- Rim for the open lower end of a metal guard sleeve round a robot's quill; it covers the sleeve's cut edge.
- Sleeve: 54 mm outside, 48 mm bore. Height 0 is its lower end.
- Four M3 button-head screws, threaded through the sleeve's wall 6 mm above that end and 90° apart, are there to hold the rim. Their tips reach in to a radius of 22 mm.
- On every stroke a tool collar rises through the rim. With its screw heads it sweeps a radius of 20.7 mm.
- No load beyond a knock from a hand or a hose. Clean, dry hall.
- Quantity: 500 a year.

Acetal turns cleanly, needs no paint and does not scratch what brushes against it. At 500 a year, turning from bar avoids a mould.

The bore is 43 mm, which leaves 0.8 mm round the collar's screw heads. A spigot of 47.8 mm, 11 mm long, slides into the sleeve, and a rim 5 mm thick and 63 mm in diameter covers the edge.

The spigot's wall is only 2.4 mm thick, too thin for a useful thread. It has four plain 3.1 mm holes instead, and the sleeve's screws enter them as pins. Their tips stop 0.5 mm short of the bore, clear of the collar.

The rim has 24 milled notches, 4 mm wide. They end at a radius of 27.5 mm, just outside the sleeve's wall, so they do not uncover its edge. The rim's lower corner and the bore's lower edge are chamfered by 1 mm.

The part in CadQuery (millimetres):

```python
"""Notched ring."""

import cadquery as cq

LEAD_IN = 0.5

SLEEVE_D = 54
SLEEVE_BORE = 48
RING_D, RING_BORE, RING_T, RING_SPIGOT, RING_NOTCHES, RING_NOTCH, RING_SCREW_Z = 63, 43, 5, 11, 24, 4, 6
RING_NOTCH_ROOT, RING_SCREW_ANGLES = SLEEVE_D / 2 + 0.5, range(25, 360, 90)
RING_SCREW_D = 3.1

ring = (
    cq.Workplane("XY")
    .circle(RING_D / 2)
    .extrude(-RING_T)
    .faces(">Z").edges().chamfer(LEAD_IN)
    .copyWorkplane(cq.Workplane("XY"))
    .circle(SLEEVE_BORE / 2 - 0.1)
    .extrude(RING_SPIGOT)
    .faces(">Z").workplane().hole(RING_BORE)
    .faces("<Z").edges().chamfer(1)
    .faces(">Z").edges().chamfer(LEAD_IN)
)

ring = (
    ring.copyWorkplane(cq.Workplane("XY"))
    .polarArray(RING_NOTCH_ROOT + RING_NOTCH, 0, 360, RING_NOTCHES)
    .slot2D(2 * RING_NOTCH, RING_NOTCH)
    .cutBlind(-RING_T)
)

screw_hole = (
    cq.Workplane("YZ")
    .center(0, RING_SCREW_Z)
    .circle(RING_SCREW_D / 2)
    .extrude(SLEEVE_BORE / 2)
)
for angle in RING_SCREW_ANGLES:
    ring = ring.cut(screw_hole.rotate((0, 0, 0), (0, 0, 1), angle))

result = ring
```
